This wall closes one end of a welded steel box, the core of a 900 kg floor vehicle. Heights are from the floor, widths from the wall's centre.

- Floor plate top at 176 mm, roof underside at 537 mm. Both have slots 42 × 5.8 mm at ±315 mm.
- Side walls: inner faces at ±340 mm.
- Four brackets at ±110 and ±270 mm, each on two M5 screws 30 mm apart, 258 mm high.
- One scanner bracket on four M5 screws, at 277 and 315 mm to the right as seen from outside the vehicle, 346 and 374 mm high.
- Sensor and button leads cross the wall up to 215 mm from the centre, between 290 and 500 mm high.

If the vehicle rocks on two diagonal wheels, 4.4 kN passes across the wall as vertical shear. Make 120 a year.

The wall has to tie floor and roof together and still let the leads through. It is a flat S235 plate, 5 mm thick and 680 × 361 mm, laser cut in one pass. Four tabs, 40 mm wide and 5 mm high, enter the slots, so the plate finds its own place before welding.

One window, 480 × 232 mm with 30 mm corners, clears all the leads. It starts at 280 mm, which leaves a strip 104 mm deep below it. If that strip alone carried the 4.4 kN, it would bend with 4.4 kN × 240 mm = 1,060 Nm. Divided by 9,010 mm³, that is 118 MPa, half the yield of S235.

The brackets screw into twelve M5 threads in the plate itself. Five millimetres give six turns, so no nuts have to be held behind the wall.

CAD program (CadQuery, mm):

```python
"""End wall, laid flat: x runs to the right as seen from outside, y is the height above the floor, z points outward."""

import cadquery as cq

HALF_WIDTH = 465
BODY_TOP = 550
FLANGE_T = 5
END_SILL_SCREWS = [-110, 110]
FLOOR_Z = 170
FLOOR_T = 6
FLOOR_TOP = FLOOR_Z + FLOOR_T
TOP_T = 8
TOP_Z = BODY_TOP - FLANGE_T - TOP_T
WALL_T, WALL_DEPTH = 5, 120
CORE_Y = HALF_WIDTH - WALL_DEPTH
BAY_Y = CORE_Y - WALL_T
TAB = 40
TAB_H = 5
CROSS_TABS = [-315, 315]
WINDOW_Z = (280, 512)
BRACKET_HOLES = [(x, 258) for x in (-15, 15)]
END_STAYS = [-270, 270]
SCANNER_WALL_HOLES = [(x, z) for x in (-68, -30) for z in (346, 374)]


def wall_blank(length, tabs):
    height = TOP_Z - FLOOR_TOP
    return (
        cq.Workplane("XY", origin=(0, (FLOOR_TOP + TOP_Z) / 2, 0))
        .rect(length, height)
        .extrude(WALL_T)
        .pushPoints([(x, 0) for x in tabs])
        .rect(TAB, height + 2 * TAB_H)
        .extrude(WALL_T)
    )


def wall_threads(half, brackets):
    spots = [(x + u, v) for x in brackets for u, v in BRACKET_HOLES]
    spots += [(half + u, v) for u, v in SCANNER_WALL_HOLES]
    return cq.Workplane("XY").pushPoints(spots).circle(5 / 2).extrude(WALL_T)


def make_end_wall():
    low, high = WINDOW_Z
    window = (
        cq.Workplane("XY", origin=(0, (low + high) / 2, 0))
        .rect(480, high - low)
        .extrude(WALL_T)
        .edges("|Z")
        .fillet(30)
    )
    return (
        wall_blank(2 * BAY_Y, CROSS_TABS)
        .cut(window)
        .cut(wall_threads(CORE_Y, END_SILL_SCREWS + END_STAYS))
    )


result = make_end_wall()
```
